- Inside a cold saw's cabinet, chips and up to 25 l/min of coolant fall from the tray into a drawer. This part leads them down and keeps them off the cables on either side.
- Datums: inner face of the cabinet's front wall, its middle, and the tray's underside.
- The tray's opening is 212 mm wide and lies 11 to 83 mm behind the front wall.
- The drawer is 344 mm wide and open on top. It slides out forward, and the top of its front passes 484 mm below the tray; its sides and back are 18 mm lower.
- A crossbar under the tray begins 90 mm behind the front wall.
- Holes for cable glands in the front wall begin 128 mm to each side of the middle.
- Two light bars for tying cables end on the chute's sides, 57 mm behind the front wall and 202 mm down.
- Front wall and tray are 3 mm mild steel.
- Yearly need: 150.

The front wall is already there, so the chute needs only three sides. I bend 2 mm S235 sheet to a channel 220 mm wide and 87 mm deep, whose open side is welded to that wall. The same steel as wall and tray makes this a plain weld.

Inside it measures 216 × 85 mm. Back and sides therefore stand 2 mm outside the edges of the tray's opening, and no ledge catches chips on the way in. All sides are vertical for the same reason: swarf has nothing to settle on.

The depth of 87 mm leaves 3 mm to the crossbar under the tray. At 110 mm from the middle, the sides stay 18 mm clear of the glands' holes.

It is 481 mm high, from the tray's underside to 3 mm above the drawer's front. The drawer can be pulled out under it. Its sides and back pass 21 mm below the chute, but their inner faces stand at least 60 mm outside it, so little can splash over the gap.

CAD program (CadQuery, mm):

```python
"""Chute.

x runs to the rear and z up from the floor; the middle of the front wall's inner face, at the tray's underside, is (-387, 0, 1022)."""

import cadquery as cq

FRONT = -390
PLATE, SHEET = 3, 2  # the two sheet thicknesses
TRAY_Z = 1022
CHUTE_X, CHUTE_HALF = -300, 110
SEAM_Z = 541

depth = CHUTE_X - (FRONT + PLATE)
height = TRAY_Z - SEAM_Z
base = cq.Workplane("XY", origin=(FRONT + PLATE, 0, SEAM_Z))

# the inside radius of the bends is the sheet thickness
inside = (
    base.box(depth - SHEET, 2 * (CHUTE_HALF - SHEET), height, centered=(False, True, False))
    .edges("|Z and >X")
    .fillet(SHEET)
)
chute = (
    base.box(depth, 2 * CHUTE_HALF, height, centered=(False, True, False))
    .edges("|Z and >X")
    .fillet(2 * SHEET)
    .cut(inside)
)

result = chute
```
